A toothed belt pulls a carriage along an analyzer. At its far end the belt turns round a free roller, which shares an 8 mm motor shaft with the drive pulley of a second belt.

- Belt: XL, 6.35 mm wide, teeth 1.27 mm high facing the roller.
- The driving pulley has 20 teeth and an outside radius of 15.9 mm. Both strands must run parallel.
- A 608 ball bearing (8 x 22 x 7) is bonded on the shaft, centred on the belt. The roller goes over it and must stay put without other fixings.
- The second belt's pulley is 11 mm wide, with its middle 12 mm along the shaft.
- Up to 34 N in each strand, 225 rpm, reversing all day.
- Dry, no lubrication.
- Needed: 600 a year.

Nothing is driven here, so the roller needs no teeth. The belt runs on its tooth tips, and the tread is therefore one tooth height smaller than the pulley: 15.9 - 1.27 = 14.63 mm radius. That keeps the strands parallel.

It is turned from 6061 bar. Bearing seat and tread are cut in one chucking, so the belt doesn't pulse as the roller turns.

The seat is 21.99 mm for a 22 mm bearing, a light press, with a chamfer to start it. It ends on a 2 mm shoulder that puts the bearing in the middle of the belt. The 68 N from both strands then passes straight through the balls without tilting the roller.

Two flanges 1.2 mm thick stand 1.4 mm above the belt's back and leave 8.6 mm between them for its 6.35. The whole is 11 mm wide, which leaves 1 mm to the pulley beside it. Between seat and tread 3.6 mm of metal remains.

The part in CadQuery (millimetres):

```python
"""Return roller."""

import math
import cadquery as cq

PRESS = 0.01  # by which a ball bearing's seat is tight
XL = 5.08
TOOTH = 1.27
PULLEY_WIDTH = 11
X_TEETH = 20
X_R = round(X_TEETH * XL / 2 / math.pi - 0.25, 1)

radius = X_R
seat = 22
width = 7

half, tread = PULLEY_WIDTH / 2, radius - TOOTH

result = (
    cq.Workplane("XZ")
    .polyline([
        (seat / 2 - 1.5, -half),
        (radius + 2.5, -half),
        (radius + 2.5, 1.2 - half),
        (tread, 1.2 - half),
        (tread, half - 1.2),
        (radius + 2.5, half - 1.2),
        (radius + 2.5, half),
        (seat / 2 + 0.5, half),
        ((seat - PRESS) / 2, half - 0.5),
        ((seat - PRESS) / 2, -width / 2),
        (seat / 2 - 1.5, -width / 2),
    ])
    .close()
    .revolve(360, (0, 0), (0, 1))
)
```
